Under the belly of a small drone, this door covers the battery and must open by hand, without tools. The opening is 23.9 x 55.3 mm with 2.15 mm corners, in a floor 1 mm thick; heights count upward from the floor's outer face, lengths from the opening's front edge. Above the opening stands the battery bay, 22.8 mm wide inside and reaching from 1.15 to 54.15 mm; the lower edge of its walls, 1 mm up, stops the door from going in. In these walls, gaps 10 mm wide at both ends give access to the floor's inner face. The battery is 20 mm wide, 9 mm high and weighs 15.8 g. It lies 2.7 mm up, from 4.95 to 47.95 mm, and plugs 2.4 mm deep into a socket behind it, which it must not leave in a crash. Two stops in the bay, 8 mm to each side of the middle, end 2.2 mm from the front edge and reach down to 8.5 mm. In a 1 m fall the battery presses on the door with 45 N, through a foam pad 30 mm long. The yearly need is 100,000.

The 45 N decides the section. Held at its two ends, 56 mm apart, and loaded over 30 mm, the door sees a moment of about 460 N·mm. A flat 1 mm plate would reach 117 MPa. Two side ribs 4 mm high bring this to about 40 MPa, close to the yield of ABS, so the drop test has the last word.

At the rear, a tab hooks 1.45 mm over the floor. At the front, a U-shaped spring with 1 mm legs carries a barb that catches 0.7 mm, and a finger tab below it. A ramp on its crown pushes the door home.

An end wall rises to 11 mm, 1.2 mm ahead of the battery, which leaves room for a 1 mm pad. In a nose-first crash it leans on the two stops after about 0.5 mm, and the battery stays on its socket.

It is an ABS moulding, and the mould needs no slides.

The model, in FreeCAD:

```python
"""Battery door. The floor's outer face is at z = 18.5 and the opening's front edge at y = -12.15; +y points to the rear."""

import math

import FreeCAD as App
import Part
from FreeCAD import Vector

WALL, RIB, DRAFT = 1.0, 1.0, 0.6
BELLY_Z = 18.5
PLAY, CATCH_PLAY = 0.15, 0.2  # round moulded pieces in their openings, and behind their barbs
BATTERY = (20, 43, 9)
BAY_Y = (-11, 42)
DOOR_HALF, DOOR_R, DOOR_TAB, LATCH_WIDTH, LATCH_HEIGHT, LATCH_LEG, LATCH_GAP, LATCH_BARB = 11.8, 2, (8, 1.6), 8, 9, 1, 1.4, 0.7
DOOR_Y = (BAY_Y[0] - WALL, BAY_Y[1] + WALL)
LATCH_RAMP = (1.2, 2.6)  # on the latch's crown: it pushes the door home as it shuts
DOOR_RIB_X, DOOR_RIB_HEIGHT, DOOR_CROSS_RIB = BATTERY[0] / 2 + 0.25, 4, 2.5  # the door is a tray, which bears 45 N of the cell
END_WALL_Y, END_WALL_Z = DOOR_Y[0] + 2 * LATCH_LEG + LATCH_GAP + 0.2, 29.5  # its padded end wall takes the cell in a crash


def tan(degrees):
    return math.tan(math.radians(degrees))


def block(x, y, z, draft=0.0):
    """A block between two x, two y and two z, which narrows by the draft from the first z to the second."""
    if not draft:
        return Part.makeBox(x[1] - x[0], y[1] - y[0], z[1] - z[0], Vector(x[0], y[0], z[0]))
    lean = abs(z[1] - z[0]) * tan(draft)
    ends = []
    for d, h in ((0, z[0]), (lean, z[1])):
        corners = [Vector(x[0] + d, y[0] + d, h), Vector(x[1] - d, y[0] + d, h), Vector(x[1] - d, y[1] - d, h), Vector(x[0] + d, y[1] - d, h)]
        ends.append(Part.makePolygon(corners + corners[:1]))
    return Part.makeLoft(ends, True, True)


def around(middle, size):
    return middle - size / 2, middle + size / 2


top, front, rear = BELLY_Z + WALL, *DOOR_Y
leg, crown, catch = LATCH_LEG, BELLY_Z + LATCH_HEIGHT, top + CATCH_PLAY

door = block((-DOOR_HALF, DOOR_HALF), DOOR_Y, (BELLY_Z, top))
door = door.makeFillet(DOOR_R, [e for e in door.Edges if e.BoundBox.ZLength > WALL / 2])
door = door.cut(block(around(0, LATCH_WIDTH + 2), (front - 1, front + leg + LATCH_GAP), (BELLY_Z - 1, top + 1)))
pieces = [
    block(around(0, DOOR_TAB[0]), (rear - 2, rear), (top, catch)),
    block(around(0, DOOR_TAB[0]), (rear - 2, rear + DOOR_TAB[1]), (catch, catch + 1.1)),
]

# The tray: a rib along each side of the cell, a cross rib at the tab, and the end wall
for side in (-1, 1):
    pieces.append(block(sorted((side * DOOR_RIB_X, side * (DOOR_RIB_X + 0.95))), (END_WALL_Y - RIB, rear - 1.5), (top, top + DOOR_RIB_HEIGHT), DRAFT))
pieces.append(block(around(0, 2 * DOOR_RIB_X + RIB), around(rear - 2.2, RIB), (top, top + DOOR_CROSS_RIB), DRAFT))
end_wall = block(around(0, 2 * DOOR_RIB_X + RIB), (END_WALL_Y - RIB - 0.15, END_WALL_Y), (top, END_WALL_Z), DRAFT)
top_edges = [e for e in end_wall.Edges if e.CenterOfMass.z > END_WALL_Z - 0.01]
pieces.append(end_wall.makeChamfer(0.4, [min(top_edges, key=lambda e: e.CenterOfMass.y)]))

# The latch: a U spring with a ramp, a barb and a finger tab on its free leg
inner, (run, rise) = front + leg + LATCH_GAP, LATCH_RAMP
profile = [(front + 0.05, BELLY_Z - 1.2), (front + leg + 0.05, BELLY_Z - 1.2), (front + leg + 0.15, crown - rise - 0.2), (front + leg + 0.8, crown - leg - 0.2),
           (inner - 0.08, crown - leg - 0.2), (inner, top - 0.5), (inner + leg, top - 0.5), (inner + leg, crown), (front + 0.15 + run, crown), (front + 0.15, crown - rise),
           (front + 0.1, catch + 2.4), (front - PLAY - LATCH_BARB, catch + 0.5), (front - PLAY - LATCH_BARB, catch), (front, catch)]
outline = Part.makePolygon([Vector(-LATCH_WIDTH / 2, y, z) for y, z in profile + profile[:1]])
pieces.append(Part.Face(outline).extrude(Vector(LATCH_WIDTH, 0, 0)))

for piece in pieces:
    door = door.fuse(piece).removeSplitter()

result = door
Part.show(result)
```
